- One of two arms that hinge a lid inside a shell's rear wall; they also stop it when open. 80,000 a year.
- Datum: hinge axis, lid shut; x rearward, z up.
- Lid: boss face at x = -30, z = 10, for a 3.5 mm screw from below with a 6.6 mm head.
- Hinge bar: a 5.1 mm bore in a 2.4 mm wall, beside the arm. On the left arm it lies to the right, on the right arm to the left.
- Shell: the opening's rear edge is at x = -5.7, from z = 13.1 to 15.5. The arm must pass round it.
- Travel: about 100°, then a firm stop against that edge.
- Load: 20 N pushing the open lid back, 205 mm from the axis, shared by both arms.
- Pool water and sun.

The shell's edge lies up to 16.5 mm from the axis, right where a straight arm would swing. So the arm is a gooseneck: an arc with an inner radius of 20.5 mm passes round the edge, and a spoke joins it to the pin. Near 100° the spoke meets the edge and stops the lid.

That stop sets the strength. Each arm takes 10 x 205 = 2,050 N mm. On a section 4.5 mm thick and 12.6 mm wide this is about 48 MPa, and the edge pushes back with some 140 N at 14.3 mm. Glass-filled PBT bears around 120 MPa and keeps its stiffness in water. The corner under the foot has a 1.5 mm radius; I estimate 93 MPa there, so it is the place to test.

The 4.8 mm pin sticks out on both sides. One end is always idle, but one moulding then serves left and right. A 2 mm hole cores it from each end.

CAD program (CadQuery, mm):

```python
"""Hinge arm, drawn with x rearward and y up (the brief's z). A gooseneck about the hinge's axis, here z; its pin points to -z and to +z, so that one piece serves both sides."""

import math
import cadquery as cq

DRAFT = 0.6
MEDIUM = 3.5
CLEAR = {MEDIUM: 3.9}


def polar(radius, angle, centre=(0, 0)):
    return centre[0] + radius * math.cos(math.radians(angle)), centre[1] + radius * math.sin(math.radians(angle))


def tan(angle):
    return math.tan(math.radians(angle))


HINGE = (270, 211)
GOOSENECK, HINGE_PIN, HINGE_FOOT = (20.5, 25, 160, 70), 4.8, 4.4  # radii, start and sweep of the arc; the pin; the foot
HINGE_ARM_WIDTH = 12.6
HINGE_FOOT_X = 240
HINGE_FOOT_Z = 221
HINGE_COVE = 1.5  # where the arc leaves the foot, beside the screw's head


def post(diameter, start, end, draft=DRAFT):
    """A boss or cored hole on the z axis that has its diameter at start and narrows toward end."""
    length = abs(end - start)
    return cq.Solid.makeCone(
        diameter / 2, diameter / 2 - length * tan(draft), length, cq.Vector(0, 0, start), cq.Vector(0, 0, end - start)
    )


def arm_screw_hole():
    bottom = HINGE_FOOT_Z - HINGE[1] - HINGE_FOOT
    return (
        cq.Workplane("XZ", origin=(HINGE_FOOT_X - HINGE[0], bottom, 0))
        .circle(CLEAR[MEDIUM] / 2)
        .extrude(-(30 - bottom))
    )


foot, top, half = HINGE_FOOT_X - HINGE[0], HINGE_FOOT_Z - HINGE[1], HINGE_ARM_WIDTH / 2
inner, outer, start, sweep_by = GOOSENECK
end = start + sweep_by

outline = (
    cq.Sketch()
    .arc((0, 0), outer, start, sweep_by)
    .segment(polar(outer, end), polar(inner, end))
    .arc((0, 0), inner, start, sweep_by)
    .segment(polar(inner, start), polar(outer, start))
    .assemble()
    .push([polar(12, 225)])
    .rect(24, outer - inner, angle=225)
    .reset()
    .polygon(
        [
            (foot - 5, top - HINGE_FOOT),
            (-inner - 0.5, top - HINGE_FOOT),
            polar(inner, start),
            (-inner, top),
            (foot - 5, top),
            (foot - 5, top - HINGE_FOOT),
        ]
    )
    .circle(3.4)
    .clean()
    .vertices(cq.selectors.NearestToPointSelector((-outer, top - HINGE_FOOT, 0)))
    .fillet(HINGE_COVE)
    .reset()
)

result = (
    cq.Workplane("XY")
    .placeSketch(outline)
    .extrude(half, taper=0.55)
    .union(post(HINGE_PIN, 0, half + 3.6))
    .cut(post(2, half + 3.6, 1))
    .mirror("XY", union=True)
    .cut(arm_screw_hole())
)
```
